- Closes the slot at the left of a tester's hinged head, and carries a pressure-sensitive strip that stops the head if it closes on a hand.
- Datum: x outward from the columns' outer face, y rearward from the probing centre, z up from the deck.
- Strip: 22 mm wide, 10 high, 1,181 long, glued on from y −460 to 721, its top 2 mm above the deck. Its lead leaves downward at y 590.
- Deck opening: edge at x 27. The columns float on air mounts and the deck doesn't, so the two must never touch.
- Head: swings past at x −3. The clevis of its lifting actuator, bolted under it, has a foot 60 mm wide that reaches x 0, at y 196 to 284, z −72 to −60 with the head shut. The clevis pin's head reaches x −2.
- Hinge block: face at x 0, y 465 to 721, z −60 to −2, with four M8 screws at y 532 and 706, z −48 and −20.
- Front column: face at x 0 up to z −60, with an M5 thread at y −415, z −73.
- Lock cylinders reach up to z −83.
- A hand may press with 100 N.
- 20 a year.

The strip needs a straight seat 8 mm below the deck, yet the nearest screws on the front column and the hinge block are 947 mm apart. A flat strip would sag there. I fold 2 mm steel into an angle, with a 22 mm shelf and a 73 mm upright flange. With the flange on edge, 100 N at mid-span bends it 100 × 947³ / (48 × 210,000 × 65,000) = 0.13 mm.

- The shelf ends at x 22, which leaves 5 mm to the deck's opening for the floating columns.
- The flange lies flat on the columns' outer face, 3 mm clear of the head's own edge. But the foot of the actuator's clevis, at 60 mm wide, has no gap at all, and would scrape along flange and strip. A notch in the flange wouldn't free the strip, so I've asked the clevis's designer to narrow the foot to 54 mm, 3 mm off each side. That still leaves 3 mm of metal beside the counterbores of its screws. The clevis pin's head then passes closest, with 2 mm to spare. The flange ends 2 mm above the lock cylinders.
- The hinge block's four M8 screws clamp the rear end, and one M5 screw holds the front.
- A 9 mm notch, open to the shelf's edge, lets the strip's lead drop in sideways with its plug on.

Laser cutting and one bend need no tooling. Powder coating protects the steel.

The model, in build123d:

```python
"""Left deck trim. The origin lies on the columns' outer face, 2 mm below the deck; x points inward, toward the head."""

import math
from typing import NamedTuple
from build123d import *

UP, DOWN, LEFT, RIGHT, FRONT, BACK = (0, 0, 1), (0, 0, -1), (-1, 0, 0), (1, 0, 0), (0, -1, 0), (0, 1, 0)
CUT = Mode.SUBTRACT
T = 2  # sheet, and its inside bend radius
CLEARANCE = {2.5: 2.9, 3: 3.4, 4: 4.5, 5: 5.5, 6: 6.6, 8: 9, 10: 11, 12: 13.5, 16: 17.5}
CAP_HEAD = {2.5: (4.5, 2), 3: (5.5, 2.5), 4: (7, 3), 5: (8.5, 4), 6: (10, 5), 8: (13, 6), 10: (16, 8), 12: (18, 10), 16: (24, 14)}  # across, key
CAP = "ISO4762"
BUTTON = "ISO7380"


def pm(half, centre=0):
    """Two places, half to each side of centre."""
    return centre - half, centre + half


def row(count, pitch, centre=0):
    return tuple(centre + (k - (count - 1) / 2) * pitch for k in range(count))


def rect(us, vs, radius=0):
    return [(us[0], vs[0], radius), (us[1], vs[0], radius), (us[1], vs[1], radius), (us[0], vs[1], radius)]


def grid(xs, ys, zs):
    xs, ys, zs = (v if isinstance(v, tuple) else (v,) for v in (xs, ys, zs))
    return [(x, y, z) for x in xs for y in ys for z in zs]


def seat(at, out, along=None):
    """A place whose z axis points out of a face."""
    return Location(Plane(origin=at, x_dir=along, z_dir=out))


class Screws(NamedTuple):
    """Like screws of one joint. grip is what they pass before the thread; seats are where their heads bear."""
    m: float
    length: float
    grip: float
    seats: list
    kind: str

    @property
    def size(self):
        return f"{self.kind} M{self.m}x{self.length}"

    def on(self, *places):
        return self._replace(seats=[place * at for place in places for at in self.seats])

    def also(self, out, points):
        return self._replace(seats=self.seats + [seat(p, out) for p in points])


def screws(m, length, grip, out, points, kind=CAP):
    return Screws(m, length, grip, [seat(p, out) for p in points], kind)


DECK_Z = 1060
OPENING_X = 475
OPENING_FRONT_Y = -465
SCALE_OFFSET = 110
Z_WALL_Y = 110
Z_SCALE_X = 68
Z_READER_Z = 780
HEAD_TOP = 1058
COLUMN_X = 418
COLUMN_W = 60
COLUMN_Y = -415
COLUMN_IN, COLUMN_OUT = pm(COLUMN_W / 2, COLUMN_X)
TIE_Y = (532, 706)
DECK_REAR_Y = 721
TRIM_Y, TRIM_W, TRIM_TOP = (OPENING_FRONT_Y + 5, DECK_REAR_Y), OPENING_X - 5 - COLUMN_OUT, DECK_Z - 8
SIDE_EDGES = [seat((x, sum(TRIM_Y) / 2, TRIM_TOP), UP, BACK) for x in pm(COLUMN_OUT + TRIM_W / 2)]
LOCK_Z = 945
LOCK_HALF = 32
CLAMP_D = 73
FOUP_STROKE = 70
ROBOT_TRAVEL = (-310, 15)


class Slide(NamedTuple):
    """A bought guided slide along its x axis, between two end caps."""
    stroke: float
    carriage: float
    width: float
    height: float

    @property
    def half(self):
        return (self.stroke + self.carriage) / 2 + 16

    @property
    def feet(self):
        return screws(5, 25, 17, UP, grid(pm(self.half - 8), pm(self.width / 2 - 8), 17))

    @property
    def top(self):
        return screws(5, 12, 5, UP, grid(pm(15), pm(12), self.height + 5))


DOCK_SLIDE, DROP_SLIDE, PULL_SLIDE = Slide(FOUP_STROKE, 100, 100, 30), Slide(350, 70, 40, 30), Slide(45, 50, 40, 30)
ROBOT_SLIDE = Slide(ROBOT_TRAVEL[1] - ROBOT_TRAVEL[0], 90, 86, 46)
MAPPER_L = 24
ALIGNER_L = 185
DIN_Z = (310, 550)
DRIVE_Z = 825
MAINS_LANE, DC_LANE, BUS_LANE, STAGE_LANE, BAY_LANE, OUTER_LANE, DECK_LANE = row(7, -15, -63)  # each loom and its terminals lie so far off the plate


class Case(NamedTuple):
    """Like units on the electrical plate."""
    width: float
    height: float
    depth: float
    ys: tuple
    z: float
    lugs: tuple = ()

    @property
    def feet(self):
        return grid(0, self.lugs, pm(self.height / 2 + 8))


CASES = {
    "Safety relay": Case(112.5, 100, 135, (-320,), DIN_Z[0]), "Motion controller": Case(200, 100, 135, (-125,), DIN_Z[0]), "Force amplifier": Case(108, 90, 90, (40,), DIN_Z[0]),
    "Fuse block": Case(160, 90, 105, (175,), DIN_Z[0]), "Mains filter": Case(50, 100, 75, (325,), DIN_Z[0]),
    "Terminal strip": Case(156, 60, 60, (-275,), DIN_Z[1]), "Power supply": Case(85, 125, 130, (-125, -5), DIN_Z[1]), "Contactor": Case(45, 78, 95, (145, 85), DIN_Z[1]),
    "Circuit breaker": Case(36, 85, 75, (205, 265), DIN_Z[1]), "Motor fuse block": Case(45, 90, 105, (325,), DIN_Z[1]),
    "Servo drive": Case(55, 160, 130, (115, -335, -245), DRIVE_Z, (0,)), "Small axis drive": Case(200, 160, 100, (-95,), DRIVE_Z, (0,)),
    "Jack drive": Case(50, 160, 100, (40,), DRIVE_Z, (0,)),
    "Computer": Case(260, 220, 85, (530,), 740, pm(100))}


class Port(NamedTuple):
    """A socket, fitting, lead or row of terminals on a unit's face."""
    by: str
    at: tuple
    out: tuple
    row: tuple = BACK


def edge(unit, x, out, by, **ports):
    """Like ports on the top or bottom of a unit on the electrical plate, each at its y."""
    return {name: Port(by, (x, y, out[2] * CASES[unit].height / 2), out) for name, y in ports.items()}


TWIN = ("front A", "front B", "rear A", "rear B")
VALVES = {"left_lock": TWIN, "right_lock": TWIN, "pins": "AB", "clamp": ("left", "right"),  # each with its outlets
          "dump": "", "dock": "AB", "hook": "AB", "drop": "AB", "pull": "AB", "key": TWIN}  # the dump valve feeds the load port's five
VALVE_INPUTS = {"clamps": 6, "keys": 6, "mapper": 3, "hook": 3, "drop": 3, "pull": 3}  # ways of the sensors' sockets
VALVE_Y = row(len(VALVES), 16)
PORTS = {
    "Mains filter": {"line": Port("screw 3", (MAINS_LANE, 25, -10), BACK, UP)} | edge("Mains filter", MAINS_LANE, UP, "screw 3", load=0),
    "Circuit breaker": edge("Circuit breaker", MAINS_LANE, DOWN, "screw 2", line=0) | edge("Circuit breaker", MAINS_LANE, UP, "screw 2", load=0),
    "Contactor": edge("Contactor", MAINS_LANE, UP, "screw 2", top=0) | edge("Contactor", MAINS_LANE, DOWN, "screw 2", bottom=0)
    | edge("Contactor", DC_LANE, UP, "screw 2", dc_top=0) | edge("Contactor", DC_LANE, DOWN, "screw 4", dc_bottom=0),
    "Power supply": edge("Power supply", MAINS_LANE, UP, "screw 3", mains=0) | edge("Power supply", DC_LANE, DOWN, "screw 2", output=0)
    | edge("Power supply", DC_LANE, DOWN, "screw 1", bond=-30),
    "Terminal strip": edge("Terminal strip", MAINS_LANE, UP, "screw 3", drive2=-60, drive3=-30, drive1=0) | edge("Terminal strip", MAINS_LANE, UP, "screw 3", feed=60)
    | edge("Terminal strip", MAINS_LANE, DOWN, "screw 1", plate=-60, earth=60) | edge("Terminal strip", DC_LANE, DOWN, "screw 1", control=0, motors=30),
    "Fuse block": edge("Fuse block", DC_LANE, UP, "screw 2", feed=-60, relay=-30, controller=0, amplifier=30, computer=60)
    | edge("Fuse block", BAY_LANE, UP, "pluggable 3.81 2", cage1=-30, cage2=0, fan1=30, fan2=60),
    "Safety relay": edge("Safety relay", DC_LANE, UP, "screw 3", supply=-45) | edge("Safety relay", DC_LANE, UP, "screw 5", contactors=-15)
    | edge("Safety relay", DC_LANE, UP, "screw 4", drives=15) | edge("Safety relay", BAY_LANE, UP, "pluggable 3.81 4", door=45)
    | edge("Safety relay", OUTER_LANE, UP, "pluggable 3.81 4", stop=-44, start=-22, button=0, hatch=22, head=44)
    | edge("Safety relay", DC_LANE, UP, "pluggable 3.81 4", jacks=45) | edge("Safety relay", DECK_LANE, UP, "pluggable 3.81 2", dump=45)
    | edge("Safety relay", DECK_LANE, UP, "pluggable 3.81 4", front_edge=-45, left_edge=-15, right_edge=15),
    "Motion controller": edge("Motion controller", DC_LANE, UP, "pluggable 3.81 3", supply=-60) | edge("Motion controller", BUS_LANE, UP, "RJ45", host=30, bus_out=90)
    | edge("Motion controller", STAGE_LANE, UP, "Micro-Fit 2x4", y_scale=-90, x_scale=-60, z_scale=-30) | edge("Motion controller", STAGE_LANE, UP, "pluggable 3.81 3", tip_light=0, pins=60)
    | edge("Motion controller", BAY_LANE, UP, "pluggable 3.81 3", pod=60, dock=90) | edge("Motion controller", OUTER_LANE, UP, "pluggable 3.81 3", left_lock=-90, right_lock=-60)
    | edge("Motion controller", DECK_LANE, UP, "pluggable 3.81 4", wafer_light=-60, lamp=-30, gauge=0, ejector=30, pressure=60)
    | edge("Motion controller", DECK_LANE, UP, "pluggable 3.81 6", rear_locks=-87) | edge("Motion controller", DECK_LANE, UP, "Micro-Fit 2x2", valves=90),
    "Force amplifier": edge("Force amplifier", DC_LANE, UP, "pluggable 3.81 2", supply=-15) | edge("Force amplifier", BUS_LANE, UP, "RJ45", bus_in=-15, bus_out=15)
    | edge("Force amplifier", STAGE_LANE, UP, "pluggable 3.81 4", cell1=-45, cell2=-15, cell3=15, cell4=45),
    "Servo drive": edge("Servo drive", MAINS_LANE, DOWN, "pluggable 5.08 3", mains=0) | edge("Servo drive", DC_LANE, DOWN, "pluggable 3.81 4", control=0)
    | edge("Servo drive", BUS_LANE, DOWN, "RJ45", bus_out=-7.5, bus_in=7.5) | edge("Servo drive", -105, UP, "M17 8", motor=14),
    "Motor fuse block": edge("Motor fuse block", DC_LANE, DOWN, "screw 2", feed=0) | edge("Motor fuse block", DC_LANE, UP, "screw 4", outputs=0),
    "Jack drive": edge("Jack drive", DC_LANE, DOWN, "screw 2", supply=15) | edge("Jack drive", DC_LANE, DOWN, "pluggable 3.81 4", control=-15)
    | edge("Jack drive", BUS_LANE, DOWN, "RJ45", bus_out=-15, bus_in=15) | edge("Jack drive", -85, UP, "M17 8", left_jack=-13, right_jack=13),
    "Small axis drive": edge("Small axis drive", DC_LANE, DOWN, "screw 4", supply=60) | edge("Small axis drive", DC_LANE, DOWN, "pluggable 3.81 4", control=0)
    | edge("Small axis drive", BUS_LANE, DOWN, "RJ45", bus_out=-90, bus_in=30) | edge("Small axis drive", -85, UP, "M12 8", theta=-90)
    | edge("Small axis drive", -85, UP, "M17 8", lift=45) | edge("Small axis drive", -85, UP, "M12 4", aligner=-45, arm=90),
    "Computer": edge("Computer", DC_LANE, DOWN, "pluggable 5.08 2", supply=-115) | edge("Computer", BUS_LANE, DOWN, "RJ45", controller=-98) | edge("Computer", STAGE_LANE, DOWN, "RJ45", tip_camera=-80)
    | edge("Computer", STAGE_LANE, DOWN, "USB-A", meter=-10) | edge("Computer", -30, UP, "USB-C", monitor1=-110, monitor2=-85) | edge("Computer", -60, UP, "RJ45", wafer_camera=110),
    "Isolator block": {"line": Port("screw 3", (-24, 0, 44), LEFT), "load": Port("screw 3", (0, 0, 55), UP), "earth": Port("screw 1", (0, 24, 40), BACK, RIGHT),
                       "panel": Port("screw 1", (0, -24, 40), FRONT, RIGHT)},
    "Stage motor": {"cable": Port("M17 8", (0, -12, -122), FRONT, RIGHT)},
    "Lift motor": {"cable": Port("M17 8", (-40, 0, -100), LEFT)},
    "Scale reader": {"cable": Port("lead", (-18, SCALE_OFFSET, 28), LEFT)},
    "Z reader": {"cable": Port("lead", (Z_SCALE_X - 9, Z_WALL_Y, Z_READER_Z), LEFT)},
    "Theta actuator": {"cable": Port("M8 8", (95, -21, 21), FRONT, RIGHT)},
    "Load cell": {"cable": Port("lead", (-21.5, 0, 14), LEFT)},
    "Pin cylinder": {"A": Port("hose 4", (-4.5, -24, -20), UP), "B": Port("hose 4", (4.5, -24, -20), UP), "reeds": Port("JST GH 3", (0, -32, -20), UP, RIGHT)},
    "Microscope lens": {"light": Port("lead", (-43, 0, 70), UP)},
    "Wafer lens": {"light": Port("lead", (-43, 0, 58), UP)},
    "Tip camera": {"cable": Port("RJ45", (0, 14.5, 28), BACK, RIGHT)},
    "Wafer camera": {"cable": Port("RJ45", (0, 0, 42), UP, RIGHT)},
    "Height gauge": {"cable": Port("lead", (2, 0, 35.5), RIGHT)},
    "Stage lamp": {"cable": Port("lead", (-110, -9, 5), FRONT, RIGHT)},
    "Lock cylinder": {name: Port(by, (-LOCK_HALF, 0, z), LEFT) for name, by, z in (("A", "hose 4", -13), ("B", "hose 4", -54), ("reeds", "lead", -34))},
    "Head actuator": {"cable": Port("lead", (0, -95, 70), FRONT, RIGHT)},
    "Clamp cylinder": {"A": Port("cartridge", (CLAMP_D / 2, 0, 10), RIGHT), "reeds": Port("JST GH 3", (CLAMP_D / 2, 0, 3.5), RIGHT)},
    "Air mount": {"P": Port("hose 4", (0, -69, 45), FRONT, RIGHT)},
    "Air regulator": {"inlet": Port("hose 8", (26, 25, 12), BACK, RIGHT), "outlet": Port("hose 8", (12, -25, 12), FRONT, RIGHT), "switch": Port("lead", (40, -25, -15), FRONT, RIGHT)},
    "Valve manifold": {f"{name} {side}": Port("hose 4", (x, y, 35), UP) for (name, sides), y in zip(VALVES.items(), VALVE_Y) for side, x in zip(sides, (7, 16, 29, 38))}
    | {f"{name} sensor": Port(f"pluggable 3.81 {ways}", (35, y, 35), UP, RIGHT) for (name, ways), y in zip(VALVE_INPUTS.items(), VALVE_Y[3:])}
    | {f"mount{k}": Port("hose 4", (13, -89, z), FRONT, RIGHT) for k, z in enumerate(row(4, 16), 1)}
    | {"P": Port("hose 8", (12, 89, -20), BACK, RIGHT), "ejector": Port("hose 6", (12, -10, -35), DOWN)}
    | {name: Port("lead", (38, VALVE_Y[-1] + 7.5, z), BACK, RIGHT) for name, z in (("cable", 25), ("dump", 12))},
    "Vacuum ejector": {"P": Port("hose 6", (12, 20, 15), UP), "V": Port("hose 4", (13, -39, 8), FRONT, RIGHT), "cable": Port("lead", (32, 39, 0), BACK, RIGHT)},
    "Dock slide": {name: Port(by, (-DOCK_SLIDE.half, y, 14), LEFT) for name, by, y in (("A", "hose 4", 0), ("B", "hose 4", 14), ("reeds", "lead", -20))},
    "Drop slide": {name: Port("hose 4", (-DROP_SLIDE.half, y, 20), LEFT) for name, y in zip("AB", pm(4.5))} | {"sensor": Port("lead", (-DROP_SLIDE.half, 0, 10), LEFT)},
    "Pull slide": {name: Port("hose 4", (x, PULL_SLIDE.width / 2, 10), BACK, RIGHT) for name, x in zip("AB", pm(PULL_SLIDE.half - 8))}
    | {"reeds": Port("lead", (PULL_SLIDE.half - 8, PULL_SLIDE.width / 2, 20), BACK, RIGHT)},
    "Key actuator": {name: Port("hose 4", (4, y, -27), RIGHT) for name, y in zip("AB", pm(4.5))} | {"reeds": Port("lead", (17.5, 0, -12), RIGHT)},
    "Hook actuator": {name: Port(by, (x, 0, -34), DOWN) for name, by, x in (("A", "hose 4", -10), ("reeds", "lead", 0), ("B", "hose 4", 10))},
    "Mapping sensor": {"cable": Port("lead", (-5.5, 0, MAPPER_L - 3.6), LEFT)},
    "Aligner": {"cable": Port("M8 4", (ALIGNER_L, 0, 30), RIGHT)},
    "Pod sensor": {"cable": Port("lead", (0, 0, 45), UP)},
    "Robot lift": {"cable": Port("M17 8", (-ROBOT_SLIDE.half - 100, 30, 31), BACK, RIGHT)},

    "Arm servo": {"in": Port("Micro-Fit 2x2", (-29, 0, -46), LEFT), "out": Port("Micro-Fit 2x2", (22, 0, -50), LEFT)},
    "Fan": {"cable": Port("lead", (60, -90, -5), FRONT, RIGHT)},
    "Monitor": {"cable": Port("USB-C", (100, 0, -80), BACK, RIGHT)},
    "Stop switch": {"contacts": Port("screw 4", (0, 0, 32), DOWN)},
    "Start button": {"contacts": Port("M8 4", (0, 0, -36), DOWN)},
    "Head button": {"contacts": Port("M8 4", (0, 0, -28), DOWN)},
    "Interlock switch": {"cable": Port("lead", (-18, 0, 6.5), LEFT)},
    "Side edge": {"cable": Port("lead", (460, 0, 0), DOWN)},
    "Front edge": {"cable": Port("lead", (15 - OPENING_X, -2, 0), DOWN)},
}
TIE_SCREWS = screws(8, 80, 62, LEFT, grid(-COLUMN_OUT - T, TIE_Y, (1012, 1040))).also(RIGHT, grid(COLUMN_OUT + T, TIE_Y, (1012, 1040)))
TRIM_SCREWS = screws(5, 10, T, LEFT, [(-COLUMN_OUT - T, COLUMN_Y, 987)], BUTTON).also(RIGHT, [(COLUMN_OUT + T, COLUMN_Y, 987)])


def datum(x, y, z):
    """A piece dimensioned in the machine's coordinates, with its own origin at this point."""
    return Locations((-x, -y, -z))


def outline(points):
    """A face inside the corners (u, v) or (u, v, radius)."""
    runs = []
    for before, here, after in zip(points[-1:] + points[:-1], points, points[1:] + points[:1]):
        corner, radius = Vector(here[:2]), here[2] if len(here) > 2 else 0
        a, b = (Vector(before[:2]) - corner).normalized(), (Vector(after[:2]) - corner).normalized()
        half = math.radians(a.get_angle(b)) / 2
        leg = radius / math.tan(half)
        runs.append([corner + a * leg, corner + (a + b).normalized() * (radius / math.sin(half) - radius), corner + b * leg] if radius else [corner])
    edges = []
    for run, following in zip(runs, runs[1:] + runs[:1]):
        if len(run) == 3:
            edges.append(Edge.make_three_point_arc(*run))
        if (run[-1] - following[0]).length > 1e-6:
            edges.append(Edge.make_line(run[-1], following[0]))
    return Face(Wire(edges))


def prism(axis, span, points, mode=Mode.ADD):
    """Extrudes an outline over a span of an axis. Its corners are (y, z) for X, (x, z) for Y and (x, y) for Z."""
    plane, way = {"X": (Plane.YZ, RIGHT), "Y": (Plane.XZ, BACK), "Z": (Plane.XY, UP)}[axis]
    sketch = Pos(Vector(way) * min(span)) * (plane * outline(points))
    add(Solid.extrude(sketch, Vector(way) * abs(span[1] - span[0])), mode=mode)


def along_screws(joint, d, start, end):
    add([at * Pos(0, 0, -end) * Solid.make_cylinder(d / 2, end - start) for at in joint.seats], mode=CUT)


def clear(*joints, sink=0):
    """Clearance holes, counterbored over the heads if sink is given."""
    for joint in joints:
        along_screws(joint, CLEARANCE[joint.m], 0, joint.grip)
        if sink:
            along_screws(joint, CAP_HEAD[joint.m][0] + 1, -sink, 0)


def lead_notch(unit, place, toward):
    """The unit's lead passes through the sheet that it lies on, in a notch that is open to the sheet's edge."""
    at = (place * Pos(PORTS[unit]["cable"].at)).position
    xs, ys, _ = [(min(ends) - 4.5, max(ends) + 4.5) for ends in zip(at, at + Vector(toward) * 20)]
    prism("Z", (at.Z - T, at.Z), rect(xs, ys, 4.5), CUT)


def fold(axis, span, path, t=T):
    """Bent sheet over a span of an axis. The metal lies left of the path; bends have radius t inside unless a corner gives its own."""
    spots = [Vector(p[:2]) for p in path]
    ways = [(b - a).normalized() for a, b in zip(spots, spots[1:])]
    near, far = [], []
    for given, spot, a, b in zip(path, spots, ways[:1] + ways, ways + ways[-1:]):
        turn = round(a.cross(b).Z, 6)
        offset = spot + Vector(-a.Y - b.Y, a.X + b.X) * (t / (1 + a.dot(b)))
        radius = given[2] if len(given) > 2 else 2 * t if turn > 0 else t
        near.append((spot.X, spot.Y, radius if turn else 0))
        far.append((offset.X, offset.Y, radius - math.copysign(t, turn) if turn else 0))
    prism(axis, span, near + far[::-1])


def deck_trim(s):
    path = [(s * (COLUMN_OUT + TRIM_W), TRIM_TOP), (s * COLUMN_OUT, TRIM_TOP), (s * COLUMN_OUT, LOCK_Z + LOCK_HALF + 2)]
    fold("Y", TRIM_Y, path[::s])
    lead_notch("Side edge", SIDE_EDGES[s > 0], (s, 0, 0))
    clear(TIE_SCREWS, TRIM_SCREWS)


with BuildPart() as p, datum(-COLUMN_OUT, 0, HEAD_TOP):
    deck_trim(-1)

result = p.part
```
